- Carries a spinning mop disc below a robot's gearbox and slides up and down to lift it.
- Datum (mm): spindle axis, floor z 0, mop on the floor. Travel: 8 up, 3 down.
- Disc: a hexagonal stem, 6.95 across flats, enters from below from z 9 to 19. A 4 mm magnet flush in its tip must hold it to this part.
- Lip seal for a 12 mm shaft: fixed, z 17.5 to 20.5. It must stay on a smooth surface over the whole travel.
- Spring, 6.5 inside and 7.5 outside, stands on this part at z 24.
- Guide bore above: 6.15, fixed from z 42 to 49.
- Cross pin, 2.5 mm, at z 53.5; a small magnet is glued on the top end at z 58.
- Torque 0.10 N m, 0.4 N m in a jam; water and cleaner.
- Two per robot, 200,000 a year.

Water asks for stainless steel, and the disc's magnet needs a steel that it attracts. Ferritic 430 is both; the common austenitic grades would let the disc drop.

A thick head on a thin shank is what cold heading makes. The shank is extruded, the head upset and the hexagon sunk into it, with hardly any waste at 200,000 a year. Then the pin's hole is drilled, and the head is polished in a barrel for the seal.

The head is 12 mm across and runs from z 9 to 24. Lifted 8 mm, the seal covers the band from 9.5 to 12.5; lowered 3 mm, from 20.5 to 23.5. Both lie between the 0.4 mm chamfers at the head's ends.

The socket is 7.1 mm across flats and 10 mm deep. It leaves 1.9 mm of wall at the corners and 5 mm of solid steel above, on whose shoulder the spring stands. The shank is 6 mm across; 0.4 N m twists it with 16 × 400 / (π × 6³) = 9 MPa, low enough to allow for the cross hole.

CAD program (FreeCAD, mm):

```python
"""Mop spindle."""

import math

import FreeCAD as App
import Part
from FreeCAD import Vector

SPINDLE_TOP = 58
SOCKET_D = 12
SOCKET_DEPTH = 10
LIFT_PIN_Z = 53.5
LIFT_PIN_D = 2.5
SOCKET_Z, SOCKET_TOP, STEM_AF = 9, 24, 7


def hexagon(af, z):
    r = af / 2 / math.cos(math.radians(30))
    corners = [Vector(r * math.cos(math.radians(60 * i)), r * math.sin(math.radians(60 * i)), z) for i in range(6)]
    return Part.Face(Part.makePolygon(corners + corners[:1]))


def revolved(profile):
    """A profile of (r, z) corners, turned about an upright axis."""
    corners = [Vector(r, 0, z) for r, z in profile]
    face = Part.Face(Part.makePolygon(corners + corners[:1]))
    return face.revolve(Vector(0, 0, 0), Vector(0, 0, 1), 360)


def make_mop_spindle():
    spindle = revolved([(0, SOCKET_Z), (SOCKET_D / 2 - 0.4, SOCKET_Z), (SOCKET_D / 2, SOCKET_Z + 0.4), (SOCKET_D / 2, SOCKET_TOP - 0.4), (SOCKET_D / 2 - 0.4, SOCKET_TOP), (3, SOCKET_TOP), (3, SPINDLE_TOP - 0.4), (2.6, SPINDLE_TOP), (0, SPINDLE_TOP)])
    socket = hexagon(STEM_AF + 0.1, SOCKET_Z).extrude(Vector(0, 0, SOCKET_DEPTH))
    lift_pin = Part.makeCylinder(LIFT_PIN_D / 2, 8, Vector(-4, 0, LIFT_PIN_Z), Vector(1, 0, 0))
    return spindle.cut(socket).cut(lift_pin)


result = make_mop_spindle()
Part.show(result)
```
